An arm slides up and down a vertical guide post on a ball bushing. Something must finish the post's top and keep the arm from being pulled off during setting or repair.

- Datum: the post's top face. The post is 50.8 mm across, with an M16 thread 30 mm deep in that face.
- The bushing has a 50.8 mm bore and is 76.2 mm outside. In normal running its top rises to 36 mm below the datum, and it must never touch the part.
- No working load; only a catch if the arm is lifted too far by hand or hoist.
- It is removed whenever the arm comes off.
- People reach past it, so no sharp edges and no screw head standing up.
- Coolant mist. 40 a year.

To catch the bushing, the cap must be wider than its bore. At 73 mm it overlaps by 11 mm all round. With no working load, aluminium 6061 is strong enough, does not rust in the mist, and turns quickly from bar.

A socket 5 mm deep and 50.83 mm across centres the cap on the post. Its rim hangs only that far down, so 31 mm remains above the bushing at the top of the stroke.

One M16 screw holds it and comes out from above. The 34 mm height adds up from the screw: 17 mm of counterbore hides the head, 12 mm of metal lies under it, and 5 mm is the socket. The outer edges are chamfered, 1.5 mm at the top. The counterbore's mouth, in the same top face, has a 0.5 mm chamfer: left plain, it would be a sharp edge that a passing hand can meet.

The part in CadQuery (millimetres):

```python
"""Post cap. z points up from the cap's rim; the post's top face is at z = 5."""

import cadquery as cq

SLIP = 0.03
CLEAR = {5: 5.5, 6: 6.6, 8: 9, 10: 11, 12: 13.5, 16: 17.5}
COUNTERBORE = {8: (14, 8.5), 10: (18, 11), 16: (26, 17)}
POST_D = 50.8
POST_CAP = (73, 34)
POST_CAP_SOCKET = 5

POST_SOCKET = POST_D + SLIP

result = (
    cq.Workplane("XY")
    .circle(POST_CAP[0] / 2)
    .extrude(POST_CAP[1])
    .faces(">Z")
    .workplane()
    .cboreHole(CLEAR[16], *COUNTERBORE[16])
    .faces("<Z")
    .workplane()
    .hole(POST_SOCKET, POST_CAP_SOCKET)
    .faces("<Z")
    .edges(cq.selectors.RadiusNthSelector(0))
    .chamfer(0.5)
    .faces("<Z")
    .edges(cq.selectors.RadiusNthSelector(-1))
    .chamfer(1)
    .faces(">Z")
    .edges(cq.selectors.RadiusNthSelector(0))
    .chamfer(0.5)
    .faces(">Z")
    .edges(cq.selectors.RadiusNthSelector(-1))
    .chamfer(1.5)
)
```
